This part pans a 2 kg camera and carries the pivots on which it tilts. Datum: the floor's underside, on the vertical pan axis; x runs along the tilt axis.

- A 19 mm tube is fixed for good in the floor. A gear lies flat below, held by M3 screws at (±13.5, ±13.5) and a 3 mm pin at (-22, 0).
- The tilt axis is 54.5 mm up. Flanged bushes, 9.57 mm across, sit in both side walls, which stand 110 mm apart inside.
- A gear is fixed inside one wall, on four M3 screws in a 15 mm square about the tilt axis.
- The camera's base lies 19 mm above the tilt axis, may be wider than the yoke and tilts up to 40°. It must not touch.
- Load: 100 N along x, 19 mm above the tilt axis. Toward one side, a single wall may have to take it.
- 100 a year.

A channel with two bends gives floor and cheeks in one piece. It is laser cut from 2.5 mm 5052-H32, which bends to a 2.5 mm radius and welds to the tube.

A plain floor would be weakest at the row of gear screws. If one cheek takes the whole push, that is (100 N × 54.5 mm + 17 N × 43 mm) / 59 mm³ = 105 MPa. Annealed sheet beside the weld may yield near 65, so a hard push would leave it bent: 105 MPa is 1.6 times that yield. The floor therefore keeps its full 64 mm length, and within it the two free edges are turned up into lips 12 mm high and 92 mm long, midway between the cheeks. They raise the 59 mm³ to about 180, which brings the stress down to 34 MPa, about half that yield, and they end 33 mm from the weld, where the sheet is still hard. There, reliefs for the lips' bends leave the floor 53 mm wide: (100 N × 54.5 mm + 17 N × 10 mm) / 55 mm³ = 102 MPa, against a yield of at least 160.

The cheeks rise straight for 16 mm, then taper 15° a side to corners of 12 mm radius. At 40° these corners reach 17.4 mm toward the camera's base, which lies at 19. Left sharp, they would reach 20.5 and hit a wide camera.

Welding moves the cheeks, so the bush seats are reamed in line afterwards.

The model, in CadQuery:

```python
"""Yoke. z = 0 is the floor's underside; the tilt axis runs along x."""

from math import radians, tan
import cadquery as cq

INCH = 25.4
SHEET = 2.5
BEND_R = SHEET  # least inside radius of 5052-H32
BEND_OUT = BEND_R + SHEET
M3_CLOSE = 3.2
M3_WIDE = 3.6
EDGE = 0.3  # lead-in of the bush seats
PAN_BOLTS = 27  # square
PIN_D = 3
PIN_AT = (-22, 0)  # it clocks the pan gear and takes its torque, 170 N at stall
YOKE_W, YOKE_L, YOKE_H = 115, 64, 65.5
CHEEK_STRAIGHT, CHEEK_TAPER, CHEEK_CORNER = 16, 15, 12
LIP_H, LIP_L = 12, 92  # on the floor's free edges, to stiffen the sheet that the weld softens
LIP_RELIEF = (SHEET, BEND_OUT + 0.5)  # at each end of a lip: wide, deep
AXIS_H = 54.5
TUBE_HOLE = 19.3
TILT_BOLTS = 15  # square; a socket of 8.2 passes the bush's flange
PIVOT_HOLE = INCH * 3 / 8  # seat of a stock 1/4 x 3/8 inch flanged bush
PIVOT_MOUTH = PIVOT_HOLE + 2 * EDGE


def channel(plane, width, height, length):
    """A U of sheet, standing on z = 0, its section drawn on that plane."""
    return (
        cq.Workplane(plane)
        .moveTo(-width / 2, height)
        .vLineTo(BEND_OUT)
        .tangentArcPoint((BEND_OUT, -BEND_OUT))
        .hLineTo(width / 2 - BEND_OUT)
        .tangentArcPoint((BEND_OUT, BEND_OUT))
        .vLineTo(height)
        .hLine(-SHEET)
        .vLineTo(BEND_OUT)
        .tangentArcPoint((-BEND_R, -BEND_R))
        .hLineTo(-width / 2 + BEND_OUT)
        .tangentArcPoint((-BEND_R, BEND_R))
        .vLineTo(height)
        .close()
        .extrude(length / 2, both=True)
    )


top_half = YOKE_L / 2 - (YOKE_H - CHEEK_STRAIGHT) * tan(radians(CHEEK_TAPER))
side = [(YOKE_L / 2, 0), (YOKE_L / 2, CHEEK_STRAIGHT), (top_half, YOKE_H)]
cheek = (
    cq.Workplane("YZ")
    .polyline(side + [(-y, z) for y, z in reversed(side)])
    .close()
    .extrude(YOKE_W, both=True)
    .edges("|X")
    .edges(">Z")
    .fillet(CHEEK_CORNER)
)

# the floor's square edges make way for the lips and their reliefs
lip_gaps = (
    cq.Workplane("XY")
    .pushPoints([(0, -YOKE_L / 2), (0, YOKE_L / 2)])
    .rect(LIP_L + 2 * LIP_RELIEF[0], 2 * LIP_RELIEF[1])
    .extrude(SHEET)
)
lipped_floor = channel("YZ", YOKE_L, LIP_H, LIP_L)

floor_holes = (
    cq.Workplane("XY")
    .circle(TUBE_HOLE / 2)
    .extrude(SHEET)
    .rarray(PAN_BOLTS, PAN_BOLTS, 2, 2)
    .circle(M3_WIDE / 2)
    .extrude(SHEET)
    .pushPoints([PIN_AT])
    .circle(PIN_D / 2)
    .extrude(SHEET)
)

yoke = (
    channel("XZ", YOKE_W, YOKE_H, YOKE_L)
    .intersect(cheek)
    .cut(lip_gaps)
    .union(lipped_floor)
    .cut(floor_holes)
)
yoke = (
    yoke.faces("<X")
    .workplane(origin=(0, 0, AXIS_H))
    .rarray(TILT_BOLTS, TILT_BOLTS, 2, 2)
    .hole(M3_CLOSE, SHEET)
)
for outside in ("<X", ">X"):
    yoke = (
        yoke.faces(outside)
        .workplane(origin=(0, 0, AXIS_H))
        .pushPoints([(0, 0)])
        .cskHole(PIVOT_HOLE, PIVOT_MOUTH, 90, SHEET)
    )

result = yoke
```
